A pool cleaner's wheel turns on a bush over a hollow stub axle, and this part keeps it from coming off. Measured from the stub's end face, which is 23.5 mm across with a bore of 19.3 mm, a central boss ends flush and has a 3.3 mm blind hole, and two notches 4.4 mm wide and 2.5 mm deep cut the rim of the stub on one diameter; the wheel's hub, from 30 to 35 mm across, ends 0.3 mm below that face, and a cap leaves a space 45 mm across and 6.9 mm high. Dragged sideways over dry tiles, one wheel may push outward with 40 N while it turns, wet or dry, and the yearly need is 120,000.

The hub must be caught all round but not clamped. A disc of 38 mm covers it and seats on the stub's end, which leaves the wheel its 0.3 mm of play. One 4.2 mm screw in the middle holds it, and its head fits under the cap.

The turning hub rubs on the disc and would undo that screw. Two lugs drop 2 mm into the stub's notches and take the drag. A ring of 18.9 mm, also 2 mm deep, centres the disc in the stub's bore.

At 40 N on the hub's edge, the 2.5 mm plate bends over about 12 mm from the screw head. Spread round the head that is some 18 MPa, and glass-filled PBT has ample reserve. All features point one way, so two plain mould plates form it.

The model, in build123d:

```python
"""Wheel disc."""

import math
from functools import cache
from build123d import *

DRAFT = 1
CLEAR = {2.2: 2.5, 2.9: 3.2, 3: 3.4, 3.5: 3.9, 4.2: 4.6}


def slope(degrees):
    return math.tan(math.radians(degrees))


def corners(points):
    """Each corner (x, y[, radius]) of a closed outline, with the unit vectors to the corner before and after it."""
    spots = [Vector(p[0], p[1]) for p in points]
    for k, p in enumerate(points):
        yield spots[k], (spots[k - 1] - spots[k]).normalized(), (spots[(k + 1) % len(spots)] - spots[k]).normalized(), p[2] if len(p) > 2 else 0


def wire(points, plane=Plane.XY):
    """The closed outline through these corners, rounded where a corner has a radius."""
    ends = []
    for at, back, on, radius in corners(points):
        half = math.radians(back.get_angle(on)) / 2
        run, inward = radius / math.tan(half), (back + on).normalized() if radius else back
        ends.append((at + back * run, at + inward * (radius / math.sin(half) - radius), at + on * run, radius))
    edges = []
    for (first, middle, last, radius), following in zip(ends, ends[1:] + ends[:1]):
        if radius:
            edges.append(Edge.make_three_point_arc(first, middle, last))
        edges.append(Edge.make_line(last, following[0]))
    return plane * Wire(edges)


def inset(points, by):
    """The same outline drawn smaller all round."""
    hand = math.copysign(1, sum(a[0] * b[1] - a[1] * b[0] for a, b in zip(points, points[1:] + points[:1])))
    moved = []
    for at, back, on, radius in corners(points):
        before, after = Vector(back.Y, -back.X) * hand, Vector(-on.Y, on.X) * hand
        to = at + (before + after) * (by / (1 + before.dot(after)))
        convex = math.copysign(1, on.cross(back).Z * hand)
        moved.append((to.X, to.Y, max(radius - by * convex, 0.4) if radius else 0))
    return moved


def oblong(x, y, long, wide, radius=0):
    return [(x + a * long / 2, y + b * wide / 2, radius) for a, b in ((1, -1), (1, 1), (-1, 1), (-1, -1))]


def drafted(points, z0, z1, draft=DRAFT, plane=Plane.XY):
    """A prism that has this outline at z0 and narrows by the draft toward z1."""
    if not draft:
        return Solid.extrude(Face(wire(points, plane.offset(z0))), plane.z_dir * (z1 - z0))
    return Solid.make_loft([wire(points, plane.offset(z0)), wire(inset(points, abs(z1 - z0) * slope(draft)), plane.offset(z1))], ruled=True)


DISC_T = 2.5


@cache
def make_wheel_disc():
    with BuildPart() as disc:
        with BuildSketch(Plane.XZ):
            Polygon((CLEAR[4.2] / 2, 0), (7.6, 0), (7.7, -2), (9, -2), (9.4, -1.5), (9.45, 0), (19, 0), (18.9, DISC_T), (CLEAR[4.2] / 2, DISC_T), align=None)
        revolve(axis=Axis.Z)
        add([drafted(oblong(x, 0, 2.8, 4.1), 0, -2) for x in (-10.1, 10.1)])  # lugs: the wheel can't turn the disc and undo its screw
    return disc.part


result = make_wheel_disc()
```
